A glowing blue ring on a robot's chest shows its state from across a hall. This part carries the light from lamps inside to the outside.

Positions are from the skin's outer face on the ring's axis; plus is outward.

- The skin has a round window of 122.6 mm. It is 3 mm thick and curves R330 about an upright axis.
- A holder behind it has its rear face at -18, with three screw holes on a 138 mm circle, one at the top.
- A round lamp board of 150 mm closes the back. Its 24 lamps are under 2 mm high and lie within a 120 mm circle. Screws of 2.9 mm pass through the board and this part into the holder.
- A dark disc, 99.6 mm across and 3 mm thick, fills the middle, flush with the ring's front.
- The light must be even and visible from the side.
- Wiped daily; 100 a year.

Lamps must not show as dots, so I use opal acrylic and give the light a long way through it: 24 mm from the lamps' recess to the front face. A round part at 100 a year needs no mould. A ring is cut out of cast plate and turned.

The body is 122 mm across, 0.3 mm clear of the window all round. It stands 3 mm out of the skin at the middle and, because the chest curves away, nearly 9 mm at the sides, so it is seen from there too.

The 94 mm bore leaves a 14 mm thick ring to glow. At the front it opens to 100 mm, 3 mm deep, as a seat for the disc. At the back a recess of 122 mm, 2 mm deep, clears the lamps. A flange of 150 × 5 mm lies against the holder, and three 3.4 mm holes let the screws clamp board and ring together.

CAD program (FreeCAD, mm):

```python
"""Light ring."""

import math
import FreeCAD as App
import Part
from FreeCAD import Vector

WALL = 3
RING_D = 122
DISC_D = 100
RING_PROUD = 3
RING_L = 21
RING_FLANGE = (150, 5)
RING_PCD = 138
CLEAR = {3: 3.4, 4: 4.5, 5: 5.5, 6: 6.6, 8: 9}


def sin(angle):
    return math.sin(math.radians(angle))


def cos(angle):
    return math.cos(math.radians(angle))


def circle_of(pcd, count, start=45):
    return [(pcd / 2 * cos(start + 360 * k / count), pcd / 2 * sin(start + 360 * k / count)) for k in range(count)]


def sink(shape, points, z, d, depth):
    """Round holes that go down from z at the points."""
    return shape.cut([Part.makeCylinder(d / 2, depth, Vector(x, y, z - depth)) for x, y in points])


def stepped(start, *lands):
    """An outline of (diameter, z at its end) lands."""
    starts = [start, *(z for _, z in lands)]
    return [p for (d, z), z0 in zip(lands, starts) for p in ((d, z0), (d, z))]


def turned(outside, inside):
    """The solid between two (diameter, z) outlines, revolved about z."""
    points = [Vector(d / 2, 0, z) for d, z in (*outside, *inside[::-1])]
    section = Part.Face(Part.makePolygon(points + points[:1]))
    return section.revolve(Vector(0, 0, 0), Vector(0, 0, 1), 360)


RING_BACK = RING_PROUD - RING_L
RING_FRONT = RING_BACK - RING_FLANGE[1]
RING_SCREWS = circle_of(RING_PCD, 3, 90)
EDGE = 1

# (diameter, z), with the outside corners chamfered
RING_OUT = [
    (RING_FLANGE[0] - 2 * EDGE, RING_FRONT),
    (RING_FLANGE[0], RING_FRONT + EDGE),
    (RING_FLANGE[0], RING_BACK - EDGE),
    (RING_FLANGE[0] - 2 * EDGE, RING_BACK),
    (RING_D, RING_BACK),
    (RING_D, RING_PROUD - EDGE),
    (RING_D - 2 * EDGE, RING_PROUD),
]
RING_IN = stepped(RING_FRONT, (RING_D, RING_BACK - 3), (DISC_D - 6, RING_PROUD - WALL), (DISC_D, RING_PROUD))


def make_light_ring():
    ring = turned(RING_OUT, RING_IN)
    return sink(ring, RING_SCREWS, RING_BACK, CLEAR[3], RING_FLANGE[1])


result = make_light_ring()
Part.show(result)
```
